- Anchors one band of an air bellows to the cloth strip on the back of a finger.
- Datum: the cloth's upper face, under the middle of the band.
- The band stands on two legs with outer faces 17 mm apart. It is 6 mm long, and its soles must rest 1.2 mm above the cloth.
- Each leg has a lug 2.4 mm long, which stands out to 9.3 mm from the centre, between 2.4 and 5.0 mm above the cloth.
- The cloth is 2 mm sponge with a jersey face. Two strips lap under this part, so the needle goes through 4 mm. A sewing room fits this part while the cloth is flat; the band is pushed in from above, later and by hand.
- A pressurised, curved bellows lifts the band with up to about 8 N.
- Ten millimetres of cloth between neighbouring anchors, 16 mm apart, must stay free to bend. Stitching begins 11.8 mm from the centre.
- Yearly need: 240,000.

Two jobs meet here: a needle has to fix the part to sponge cloth, and a hand has to push a band into it. I choose a plate with two springy arms, moulded in acetal, which springs back after the snap.

The plate is 1.2 mm thick, as the soles ask, and has four needle holes of 1.2 mm. The arms are 1.4 mm thick and rise to 6.5 mm, with a lead-in at the top. They stand 17.3 mm apart at the floor, which leaves 0.15 mm beside each leg. Over all the foot is 20.3 mm wide, inside the stitching, and 6 mm long, so the cloth beside it can bend.

Each arm has a window 2.6 mm long for the lug, which catches about 0.55 mm deep. At 8 N the two lugs bear on 2 x 2.4 x 0.55 = 2.6 mm², about 3 MPa. The windows run down through the plate, so the mould opens straight, without slides.

CAD program (CadQuery, mm):

```python
"""Union foot. The origin is on the bellows axis, 12 mm above the cloth's upper face; z points up from the cloth, y along the finger."""

import math
import cadquery as cq

PITCH = 16                    # mount to mount, along the cloth
BAND = 6                      # length of a mount's smooth band
BAND_D = 17
STAND = 12                    # bellows axis above the cloth
LEAD_IN = 0.3
FOOT_T, FOOT_H, FOOT_ARM = 1.2, 6.5, 1.4    # the feet are tacked to the flat cloth, and the finished actuator snaps into them
SOLE = FOOT_T - STAND         # where the two legs of a mount stand on its foot
LEG_PLAY = 0.15
LEG_R = 0.4
CATCH_Z = -7
WINDOW_POST, WINDOW_PLAY = 1.7, 0.1
NEEDLE_D = 1.2
NEEDLE_X = (2.4, 5.2)
DRAFT, SHUT_OFF = 1, 3


def slope(degrees):
    return math.tan(math.radians(degrees))


def foot_windows(length):
    """They go down through the plate, so that the mould needs no slide."""
    depth = STAND + CATCH_Z + WINDOW_PLAY
    spread = 2 * depth * slope(SHUT_OFF)
    width, height = 2 * FOOT_ARM, length - 2 * WINDOW_POST
    window = (
        cq.Workplane("XY", origin=(BAND_D / 2 + WINDOW_PLAY + FOOT_ARM, 0, CATCH_Z + WINDOW_PLAY))
        .rect(width, height)
        .workplane(offset=-depth)
        .rect(width + spread, height + spread)
        .loft()
    )
    return window.union(window.mirror("YZ"))


length = BAND

inner, top = BAND_D / 2 + LEG_PLAY, FOOT_H - STAND
outer, lean = inner + FOOT_ARM, FOOT_H * slope(DRAFT)
half = [(outer + lean, -STAND), (outer, top), (inner + lean + LEAD_IN, top), (inner + lean, top - 2 * LEAD_IN), (inner, SOLE)]

foot = (
    cq.Workplane("XZ")
    .polyline([*half, *[(-x, z) for x, z in reversed(half)]])
    .close()
    .extrude(length / 2, both=True)
)
foot = foot.edges("|Y").edges(">Z").edges("<X or >X").fillet(0.4)
foot = foot.edges("|Y").filter(lambda e: abs(e.Center().z - SOLE) < 1e-4).fillet(LEG_R)

drafted = (
    cq.Workplane("XY", origin=(0, 0, -STAND))
    .rect(2 * PITCH, length)
    .extrude(FOOT_H, taper=DRAFT / 2)
)
foot = foot.intersect(drafted).cut(foot_windows(length))

result = (
    foot.copyWorkplane(cq.Workplane("XY", origin=(0, 0, SOLE)))
    .pushPoints([(side * x, 0) for side in (1, -1) for x in NEEDLE_X])
    .hole(NEEDLE_D, FOOT_T)
)
```
